A slewing pedestal carries a crane boom between two upright cheeks, and this part closes it at the rear and below, so that the cheeks and the front plate become a box that resists twist. Measure x to the rear from the slewing axis and z up from the underside of the base flange. The flange is 20 thick with a radius of 212, and has no bolts within 50° of the rear. The cheeks stand 180 apart; their edge runs from (365, 20) up to (620, 135), then straight up, with corner radii of 60 and 130. The front plate ends at x = 610 with its underside at z = 355. Slewing twists the pedestal with up to 10 kN m. It works in the wet, and 60 are built a year.

Without this wall the pedestal is an open trough, and the cheeks would warp as the arm swings. Closed, it encloses about 196 × 217 at mid height, and 10 kN m gives a shear of 10 × 10⁶ / (2 × 42,500 × 10) = 12 MPa.

So strength is easy, and the shape follows the cheeks. One strip of S355, 180 wide and 10 thick, lies on the flange, climbs at 25° and then stands upright to meet the front plate from below. Two bends on the brake, with a 25 inside radius, replace two welded seams across the box.

Along the straight parts of slope and upright, the strip stays 6 to 10 inside the cheeks' edges, which gives the fillet welds a ledge. Its upper bend is tighter than the cheeks' corner and stands up to 7 proud there, so the fillet changes sides. On the flange it begins at x = 150 and uses the sector that has no bolts.

Two seams are flush outside and shut inside, so they have no corner for a fillet: along each cheek from the flange's rim to the first bend, about 150 long, and across the top, under the front plate. A square edge would leave the bead lying on the surface, so the strip's outer edges along these seams have a weld bevel of 6 × 45°, ground after bending. Even if the last 2 at the root stay unfused, the weld carries the twist at 10 × 10⁶ / (2 × 42,500 × 4) = 29 MPa.

Along the cheeks the bevel begins at the rim, x = 192, since the flange covers the edge before that. It runs on level through the bend, until the strip has climbed out of it at x = 364. There the cheeks stand nearly 5 proud, and the fillet takes over.

The model, in FreeCAD:

```python
"""Pedestal back, drawn on its side: x is the brief's x, y is the brief's z, and z runs across from the middle between the cheeks."""

from math import atan2, cos, degrees, radians, sin, tan
import FreeCAD as App
import Part
from FreeCAD import Vector

EDGE_BREAK = 0.5  # ground off the cut edges that a hand meets, before painting
FLANGE_T = 20
CHEEK_Y = 90
BOX_T = 10
BOX_R = 25
BEVEL, BEVEL_XS = 6, (192, 370)  # for the welds that are flush outside and shut inside; along the cheeks from the flange's rim to just past the first bend
BACK_PATH = [(150, FLANGE_T + BOX_T / 2), (350, FLANGE_T + BOX_T / 2), (605, 143), (605, 360 - BOX_T / 2)]


def polar(r, angle, centre=(0, 0)):
    return centre[0] + r * cos(radians(angle)), centre[1] + r * sin(radians(angle))


def beside(path, offset):
    """The path moved sideways, to its left."""
    headings = [atan2(b[1] - a[1], b[0] - a[0]) for a, b in zip(path, path[1:])]
    turns = zip([headings[0], *headings], [*headings, headings[-1]])
    return [polar(offset / cos((h - g) / 2), degrees(g + h) / 2 + 90, p) for p, (g, h) in zip(path, turns)]


def corner_arc(before, corner, after, radius):
    """Start, middle and end of the arc that rounds a corner."""
    back, ahead = (before - corner).normalize(), (after - corner).normalize()
    half = back.getAngle(ahead) / 2
    return corner + back * (radius / tan(half)), corner + (back + ahead).normalize() * (radius / sin(half) - radius), corner + ahead * (radius / tan(half))


def lines_and_arcs(arcs):
    edges = []
    for (_, _, start), arc in zip(arcs, arcs[1:]):
        if (start - arc[0]).Length > 1e-6:
            edges.append(Part.LineSegment(start, arc[0]).toShape())
        if (arc[0] - arc[2]).Length > 1e-6:
            edges.append(Part.Arc(*arc).toShape())
    return edges


def outline(*corners):
    """A face through corners (x, y, radius), sharp where the radius is 0."""
    points = [Vector(x, y, 0) for x, y, _ in corners]
    arcs = [corner_arc(points[k - 1], points[k], points[(k + 1) % len(points)], c[2]) if c[2] else [points[k]] * 3 for k, c in enumerate(corners)]
    return Part.Face(Part.Wire(lines_and_arcs([arcs[-1], *arcs])))


def bends_of(path):
    """The angle at each corner of a folded sheet's middle line, positive to the left."""
    headings = [degrees(atan2(b[1] - a[1], b[0] - a[0])) for a, b in zip(path, path[1:])]
    return [(h - g + 180) % 360 - 180 for g, h in zip(headings, headings[1:])]


def folded(path, t, r):
    """The section of a sheet, t thick, that follows a middle line with inside radius r."""
    left, right, bends = beside(path, t / 2), beside(path, -t / 2), [0, *bends_of(path), 0]
    return outline(*[(*p, b and r + t * (b > 0)) for p, b in zip(right, bends)], *[(*p, b and r + t * (b < 0)) for p, b in zip(left, bends)][::-1])


def edges_across(shape, x, y):
    """The edges that run across the sheet at (x, y)."""
    return [e for e in shape.Edges if abs(e.CenterOfMass.x - x) < 1e-3 and abs(e.CenterOfMass.y - y) < 1e-3]


plate = folded(BACK_PATH, BOX_T, BOX_R).translated(Vector(0, 0, -CHEEK_Y)).extrude(Vector(0, 0, 2 * CHEEK_Y))
end_x, end_y = BACK_PATH[-1]
plate = plate.makeChamfer(EDGE_BREAK, edges_across(plate, end_x - BOX_T / 2, end_y))  # the upper end's inner edge
plate = plate.makeChamfer(BEVEL, edges_across(plate, end_x + BOX_T / 2, end_y))  # its outer edge, under the front plate
for s in (-1, 1):  # along the cheeks; the strip climbs out of the cut just past its first bend
    a = Vector(BEVEL_XS[0], FLANGE_T - 1, s * (CHEEK_Y + 1))
    b = Vector(BEVEL_XS[0], FLANGE_T + BEVEL + 1, s * (CHEEK_Y + 1))
    c = Vector(BEVEL_XS[0], FLANGE_T - 1, s * (CHEEK_Y - BEVEL - 1))
    corner = Part.Face(Part.makePolygon([a, b, c, a]))
    plate = plate.cut(corner.extrude(Vector(BEVEL_XS[1] - BEVEL_XS[0], 0, 0)))

result = plate
Part.show(result)
```
